Mechanics open this hatch cover to look at chains, drives and a fuse below a vehicle's deck. One person must be able to lift it.

- The opening is 265 mm fore and aft by 610 mm across, with 25 mm corners.
- Ten M8 threads surround it. From its centre they are at (±153.5, ±326), (0, ±326) and (±153.5, ±108.7).
- A foam seal with 4 mm spacer rings at the bolts lies underneath.
- A fixed stand begins 50 mm ahead of the opening's front edge.
- Two lifting handles go on top, 150 mm to each side of the middle.
- A person of 100 kg may step on it, or 500 kg of load may rest spread over it.
- Outdoors, hose spray, boots and gloves.
- Yearly need: 50.

A step in the middle puts 1 kN on plate held between bolt rows 307 mm apart. Taking a strip 300 mm wide, the moment is 1,000 × 307/4 = 77 Nm. In 6 mm plate that gives 43 MPa. The spread load of 4.9 kN gives 4,900 × 307/8 = 188 Nm across the 690 mm width, or 45 MPa. S355 has plenty in hand and no ribs are needed.

The plate overlaps the opening by 40 mm all round, which makes it 345 x 690 mm. That leaves 10 mm to the stand and a full-width face for the seal. It weighs about 11 kg, light enough for one person.

Laser cutting gives the outline, its 19 mm corners and ten 9 mm bolt holes in one setting. The plate stays flat, with no folded rim: a flat underside seals evenly.

Gloves and hands grip the edges, so the outline is ground 0.4 mm on both faces. It is painted once the handles are welded on. Plain paint is slippery under wet boots, and a flat top has no other grip. So the last coat carries grit over the whole top, except for a 20 mm circle round each bolt hole, where the heads need a smooth seat. The handles and the underside stay smooth too, for the hands and the seal.

The part in CadQuery (millimetres):

```python
"""Service lid. X runs forward, Y to the left, and Z up from the underside; the opening's centre is at x = -72.5, y = 0."""

from math import ceil
import cadquery as cq

PLATE = 6
CLEAR = {3: 3.4, 4: 4.5, 5: 5.5, 6: 6.6, 8: 9, 10: 11, 12: 13.5, 16: 17.5}
EDGE_BREAK = 0.4  # ground on the cut edges, which hands and gloves meet
HATCHES = {"front": (-245, 706, 345), "rear": (-770, -335, 345), "service": (-205, 60, 305)}
LID_LAP, LID_ROW, LID_SCREW_PITCH = 40, 21, 240


def lid_screws(hatch):
    """The screws round a hatch, evenly spaced along each edge."""
    aft, fore, y = (edge + way * LID_ROW for edge, way in zip(HATCHES[hatch], (-1, 1, 1)))
    gaps = ceil((fore - aft) / LID_SCREW_PITCH)
    return [(aft + (fore - aft) * i / gaps, s * y) for i in range(gaps + 1) for s in (-1, 1)] + [(x, s * y / 3) for x in (aft, fore) for s in (-1, 1)]


def hatch_middle(hatch):
    return sum(HATCHES[hatch][:2]) / 2


aft, fore, y = HATCHES["service"]
lid = (
    cq.Workplane("XY")
    .center(hatch_middle("service"), 0)
    .rect(fore - aft + 2 * LID_LAP, 2 * (y + LID_LAP))
    .extrude(PLATE)  # the top's last coat carries grit, but for a 20 mm circle round each bolt hole
    .edges("|Z")
    .fillet(LID_LAP - LID_ROW)
    .faces("|Z")
    .edges()
    .chamfer(EDGE_BREAK)
    .faces(">Z")
    .workplane(origin=(0, 0, 0))
    .pushPoints(lid_screws("service"))
    .hole(CLEAR[8])
)

result = lid
```
